Last rib of a drone's wing, where the moulded panel ends and a separate wing tip is glued on. Foam is poured into the bay inside it while the panel stands on end with this rib on top.

Datum: chord plane z 0, y forward, outer face 2,346 mm from the aircraft's middle; all in mm.
- Section at the outer face: leading edge y 88, trailing edge y −162; upper side highest at 33% of the chord (9% of it plus 1.8), lower side deepest at 20% (3.8% plus 1.8).
- Skins 1.2 thick inside that outline, bonded to the rib's edge.
- The aileron's wooden spar crosses behind it, front face at y −69.
- The main spar ends further inboard.
- The rib must hold back rising foam, yet let resin in and air out.
- Air load from the tip: about 12 N.
- Needed: 120 a year.

This rib is a lid first and a structure second. It has no windows, because the foam must stop here. Two 12 mm holes are enough: resin goes in through one and air leaves through the other, and the foam plugs both as it rises. They lie at y 45 and −30, well apart, where the section is deep enough to leave wood above and below.

I use 6 mm birch plywood, laser-cut. The load would allow less, but both skins end on this edge and the tip is glued to the face, so I want the wider bond.

The outline sits 1.35 inside the surface, for skin and glue, and follows the section at the outer face, the smallest one. At the back it is cut straight at y −69, against the aileron's spar. With the main spar ending inboard, it needs no other hole.

CAD program (CadQuery, mm):

```python
"""Tip rib, drawn flat: x is the brief's y (forward) and y its z (up). z runs through the thickness; on the right wing it points outboard, with the outer face at z 6."""

import math
import cadquery as cq

SKIN = 1.2  # walls of wing and tail
BOND = 0.15  # glue line
EDGE = 1.8  # half the thickness of a trailing edge
PLY = 6
ROOT_X = 235
TIP_X = 2346
ROOT_LE, ROOT_TE, TIP_LE, TIP_TE = 165, -330, 88, -162
WING_UPPER, WING_LOWER = (0.09, 0.33, 0.64), (0.038, 0.2, 0.36)  # shares of the chord: height, place of the crest, start of the flat
POUR = 12
TIP_POURS = ((45, 6), (-30, 7))
FLAP_CHORD = 80
HINGE_SPAR = 11
KNUCKLE = 1.75


def spaced(a, b, steps):
    return [a + (b - a) * k / steps for k in range(steps + 1)]


def foil_height(back, chord, foil):
    """Half an aerofoil: an elliptic nose, a parabola from the crest, then flat to the trailing edge."""
    height, crest, flat = foil
    s = back / chord
    if s < crest:
        return (height * chord + EDGE) * math.sqrt(max(1 - (1 - s / crest) ** 2, 0))
    run = min(s, flat) - crest
    return EDGE + height * chord * (1 - (run**2 + 2 * run * max(s - flat, 0)) / ((flat - crest) * (2 - flat - crest)))


def foil_point(chord, foil, t):
    """(Distance behind the leading edge, height); t runs from 0 at the nose over 1 at the crest to 2 at the trailing edge."""
    height, crest, _ = foil
    if t < 1:
        return crest * chord * (1 - math.cos(t * math.pi / 2)), (height * chord + EDGE) * math.sin(t * math.pi / 2)
    pace = crest * math.pi / 2
    back = chord * (crest + pace * (t - 1) + (1 - crest - pace) * (t - 1) ** 2)
    return back, foil_height(back, chord, foil)


def section(x):
    """Leading and trailing edge of the wing at x: a straight taper from root to tip."""
    t = (x - ROOT_X) / (TIP_X - ROOT_X)
    return ROOT_LE + (TIP_LE - ROOT_LE) * t, ROOT_TE + (TIP_TE - ROOT_TE) * t


def outside(x, t, face):
    """A point on the wing's skin. face is 1 for the upper half, -1 for the lower."""
    le, te = section(x)
    back, height = foil_point(le - te, WING_UPPER if face > 0 else WING_LOWER, t)
    return cq.Vector(x, le - back, face * height)


def inside(x, t, face, inset):
    """The (y, z) of a point under the skin, inset square to the surface."""
    along = outside(x, t + 1e-3, face) - outside(x, t - 1e-3, face)
    across = outside(x + 0.5, t, face) - outside(x - 0.5, t, face)
    normal = along.cross(across).normalized() * face
    reach = inset / (1 - normal.x**2)
    p = outside(x, t, face)
    return p.y - normal.y * reach, p.z - normal.z * reach


def foil_outline(x, inset):
    """Points of what fits inside the section at x by inset, from the lower trailing edge round the nose to the upper. It reaches into the glue of the trailing edge."""
    steps = spaced(0, 1, 14)[:-1] + spaced(1, 1.98, 12)
    upper, lower = ([inside(x, t, face, inset) for t in steps] for face in (1, -1))
    return lower[::-1] + upper[1:]


outline = foil_outline(TIP_X, SKIN + BOND)

# the rib ends ahead of the aileron's hinge spar
sweep = math.atan(section(1)[1] - section(0)[1])
rear = section(TIP_X)[1] + (FLAP_CHORD + KNUCKLE + HINGE_SPAR) / math.cos(sweep) + 0.05
aileron_bay = cq.Workplane("XY").box(200, 200, 4 * PLY, centered=(False, True, True)).translate((rear - 200, 0, 0))

result = (
    cq.Workplane("XY")
    .spline(outline, parameters=list(range(len(outline))))
    .close()
    .extrude(PLY)
    .cut(aileron_bay)
    .pushPoints(TIP_POURS)
    .circle(POUR / 2)
    .cutThruAll()
)
```
